This is the outer skin of the robot's lid, in the customer's blue. It covers a 1.5 mm aluminium plate at z 548.5 to 550, to which it is bonded. Coordinates are in mm: x forward, y left, z up from the ground.

The plate is 502.4 wide and starts at x -287.2. Its front is bowed, from x 330.2 in the middle to x 278 at the corners. On it stand ribs up to z 570 between y ±172 and ±228, a rib up to z 568 across the front between them, from x 267 to 297, and a satellite antenna at x -246, y 110, which must see the sky. A foam core, 370 x 310 and centred on x 0, y 0, will be cut to your height. It closes a 340 x 280 opening in the plate and rests on the 15 mm round it.

Hinge knuckles reach z 546 under the rear edge. A 13 mm pole sleeve stands at x 327, y -146. A leaflet holder, 232 x 128 and 1 kg full, is taped on top from x 0 forward. Sun, rain and frost; 40 a year.

Metal over the antenna would blind it, so the skin is plastic. ASA keeps its colour in the sun, and one raised tool for vacuum forming suits 40 a year.

The wall is 2.6 mm. Its skirt leans in by 3° to leave the tool and stands about 1.1 mm clear of the plate all round, which makes room for a bead of adhesive. The rim ends at z 547, 1 mm above the hinge knuckles.

The front follows the plate's bow, and at the pole it passes the sleeve with 3 mm to spare. A straight front out to x 334 would run into it.

The top is flat at z 586. It gives the leaflet holder a level seat, and the foam core fills the 33 mm below it as far forward as x 185, so the thin skin doesn't dent under most of the holder.

CAD program (build123d, mm):

```python
"""Lid skin."""

import functools
import math
from build123d import *

LID_Z, LID_TOP, LID_REAR_X, LID_HALF_W, LID_WALL = 547, 586, -291, 255, 2.6
LID_NOSE_X, LID_CORNER_X, LID_REAR_TIGHTER = 334, 281, 10  # the rear corners' radius is that much less
LID_ROWS = [(LID_Z, 0, 0, 30, 0), (567, 1.1, 1.1, 30, 7), (581, 17, 24, 26, 11), (LID_TOP, 62, 76, 26, 24), (LID_TOP, 90, 105, 26, 0)]


def blended(rows):
    """Splits a profile into straight runs and the curves that round its creases: lists of (row, direction)."""
    mix = lambda p, q, f: [a + (b - a) * f for a, b in zip(p, q)]
    way = lambda p, q: [b - a for a, b in zip(p, q)]
    runs, start = [], rows[0]
    for before, here, after in zip(rows, rows[1:], rows[2:]):
        enter, leave = (mix(here, other, here[-1] / math.dist(here[:2], other[:2])) for other in (before, after))
        runs.append([(start, way(before, here)), (enter, way(before, here))])
        runs.append([(enter, way(before, here)), (mix(here, mix(enter, leave, 0.5), 0.5), way(enter, leave)), (leave, way(here, after))])
        start = leave
    return runs + [[(start, way(*rows[-2:])), (rows[-1], way(*rows[-2:]))]]


def skinned(runs):
    """One solid through runs of sections, each run starting where the last one ends."""
    walls = [face for run in runs for face in Shell.make_loft(run).faces()]
    return Solid(Shell([Face(runs[0][0]), *walls, Face(runs[-1][-1])])).fix()


def bowed_front(nose_x, corner_x, wall_at, lean, r):
    """The left corner of a bowed front: its points on the side wall, at mid-corner and on the bow. wall_at(x) is the side wall's y."""
    sag, half = nose_x - corner_x, wall_at(corner_x)
    bow = (half * half + sag * sag) / (2 * sag)
    pole, way, out = Vector(nose_x - bow, 0), Vector(1, -lean).normalized(), Vector(lean, 1).normalized()
    start = Vector(0, wall_at(0)) - out * r
    along = (pole - start).dot(way)
    centre = start + way * (along + math.sqrt((bow - r) ** 2 - (pole - start).length ** 2 + along ** 2))
    ahead = (centre - pole).normalized()
    return centre + out * r, centre + (out + ahead).normalized() * r, centre + ahead * r


def flipped(point):
    return Vector(point.X, -point.Y, point.Z)


def lid_section(z, inset, front_inset, r):
    half, back = LID_HALF_W - inset, LID_REAR_X + inset
    a, b, c = bowed_front(LID_NOSE_X - front_inset, LID_CORNER_X - front_inset * 0.72, lambda x: half, 0, r)
    rear_r = r - LID_REAR_TIGHTER
    bulge = rear_r * (1 - math.sqrt(0.5))
    corner = Vector(back, half - rear_r), Vector(back + bulge, half - bulge), Vector(back + rear_r, half)
    p0, p1, p2, a, b, c, nose = (Vector(p.X, p.Y, z) for p in (*corner, a, b, c, Vector(LID_NOSE_X - front_inset, 0)))
    line, arc, f = Edge.make_line, Edge.make_three_point_arc, flipped
    return Wire([line(f(p0), p0), arc(p0, p1, p2), line(p2, a), arc(a, b, c), arc(c, nose, f(c)), arc(f(c), f(b), f(a)), line(f(a), f(p2)), arc(f(p2), f(p1), f(p0))])


@functools.cache
def lid_body(wall=0.0, below=0.0):
    """The lid as a solid, or the room that lies wall under its skin; its skirt runs on by below."""
    def section(row, way):
        (z, inset, front_inset, r, _), normal = row, Vector(way[0], way[1]).normalized()
        if z == LID_Z:
            shift = wall - below * way[1] / way[0]
            return lid_section(z - below, shift, shift, r - shift)
        return lid_section(z - wall * normal.Y, inset + wall * normal.X, front_inset + wall * normal.X, r - wall * normal.X)
    return skinned([[section(*each) for each in run] for run in blended(LID_ROWS)[:-1]])


with BuildPart() as skin:
    add(lid_body())
    add(lid_body(LID_WALL, 8), mode=Mode.SUBTRACT)

result = skin.part
```
